Two upright bars carry the deck of a live-line robot on the steel frame of its boom and must insulate one from the other. From the bar's lower end as zero, a steel socket of 114 × 34 mm inside covers it up to 70 mm. A second socket of the same size covers it from 209 mm to its upper end at 279 mm. Two M8 cross bolts, 70 mm apart along the wide side, pass each socket at half its depth.

When both robot arms pull at full torque, a bar sees 460 N m along its wide side, or 3.8 kN up or down. At least 100 mm must stay free of metal, and rain can reach it. Sixty bars a year.

The bar has to be strong and insulating at once, and its section is constant, so I saw it from phenolic laminate and drill it in a jig. Anti-tracking paint seals the cut faces, because damp laminate loses its insulation.

The section is 113.7 × 33.7 mm, which leaves 0.15 mm on every side for adhesive. The bond spreads the load over the whole socket, and the bolts secure it. The corners are rounded by 3 mm to go into the tube.

The weakest section is at the bolts, where two 9 mm holes cross the bar: 460 N m / 59,500 mm³ = 7.7 MPa, a small part of what laminate bears. Between the sockets 139 mm stay bare, with no hole in them.

The model, in build123d:

```python
"""Post insulator. Parts the deck from the boom: 139 mm of it lie bare between its two sockets."""

import math
from build123d import *

class Sizes:
    """A group of named sizes."""

    def __init__(self, **sizes):
        self.__dict__.update(sizes)


CLEAR = {2.5: 2.9, 3: 3.4, 4: 4.5, 5: 5.5, 6: 6.6, 8: 9, 10: 11}
BOOM = Sizes(z=489, w=100, h=150, wall=4, length=480, slew=45, plate=(300, 260, 12), flange=(160, 225, 15), flange_bolts=(120, 185), flange_hole=13.5)
SUBFRAME = Sizes(x=280, y=120, w=120, h=40, wall=3, pad=(140, 60, 10), screws=70, socket=70, play=0.3)  # takes the arms' moment from the deck to the boom, past the bucket's wall
DECK = Sizes(x0=-530, x1=422, y=510, z=838, t=12, corner=20)
DOWN = (Align.CENTER, Align.CENTER, Align.MAX)


def facing(point, way):
    """A place on a face; its z points out of the work."""
    return Location(Plane(origin=point, z_dir=way))


def drill(places, d, depth, above=0):
    with Locations([p * Pos(0, 0, above) for p in places]):
        Cylinder(d / 2, depth + above, align=DOWN, mode=Mode.SUBTRACT)


INSULATOR, INSULATOR_LENGTH = [v - 2 * SUBFRAME.wall - SUBFRAME.play for v in (SUBFRAME.w, SUBFRAME.h)], DECK.z - SUBFRAME.pad[2] - BOOM.z - SUBFRAME.w / 2


def socket_bolts(z, y=SUBFRAME.h / 2):
    return [facing((s * SUBFRAME.screws / 2, y, z), (0, math.copysign(1, y), 0)) for s in (1, -1)]


INSULATOR_BOLT_Z = (SUBFRAME.socket / 2, INSULATOR_LENGTH - SUBFRAME.socket / 2)

s = SUBFRAME
with BuildPart() as part:
    with BuildSketch():
        RectangleRounded(*INSULATOR, s.wall)
    extrude(amount=INSULATOR_LENGTH)
    drill([p for z in INSULATOR_BOLT_Z for p in socket_bolts(z)], CLEAR[8], s.h)

result = part.part
```
